A pump on a tank's lid draws oil through an upright pipe from a strainer below. Heights are from the lid's top face.

- The upper fitting takes 22 mm tube, whose end stops at +58 mm.
- The lower fitting, under the oil, also takes 22 mm tube, whose end stops at -212 mm, on the same axis.
- Between them the pipe passes a rubber grommet for 22 mm in the lid, and must be smooth and round there.
- The pump draws 20 L/min of VG 32 oil. To avoid cavitation the oil should not pass 1.3 m/s.
- There is slight suction inside, and the pipe carries the strainer, about half a kilogram with its fitting.
- 200 a year.

Both fittings lie on one axis, so this is a straight piece of precision steel tube, sawn to 270 mm. The outside is fixed at 22 mm, which leaves the wall to choose.

With 1.5 mm the bore is 19 mm, and 20 L/min flows at 1.18 m/s. A 2 mm wall would already give 1.31 m/s, just over the limit. The hanging strainer is no load for this wall. The ends are plain, since bite rings in the fittings hold and seal them. The pipe is painted yellow, with the ends masked, so that the rings cut into bare steel.

The part in CadQuery (millimetres):

```python
"""Suction pipe. Its lower end, 212 mm under the lid's top face, is z = 0; z points up."""

import cadquery as cq

G12 = (20.96, 1.814)
G34 = (26.44, 1.814)
TANK_TOP = 471
TRAY_T = 3
LID_T = 6
LID_SPACER = (6.4, 12, 2)
LID_Z = TANK_TOP + TRAY_T + LID_SPACER[2] + LID_T
AXIS_H = 90
AXIS_Z = LID_Z + AXIS_H
PUMP_PORT_Z = 26
STRAINER_STUD = (G34, 22, 32, 32, 42)
SUCTION_ELBOW = (G12, 22, 24, 28, 40, 70)
STAB = 12
STRAINER_TOP = 240
SUCTION_WALL = 1.5

SUCTION_FOOT = STRAINER_TOP + STRAINER_STUD[4] - STAB
SUCTION_L = AXIS_Z + PUMP_PORT_Z - (SUCTION_ELBOW[5] - STAB) - SUCTION_FOOT
bore = SUCTION_ELBOW[1] - 2 * SUCTION_WALL
outside = SUCTION_ELBOW[1]
h = SUCTION_L

result = cq.Workplane("XY").circle(outside / 2).circle(bore / 2).extrude(h)
```
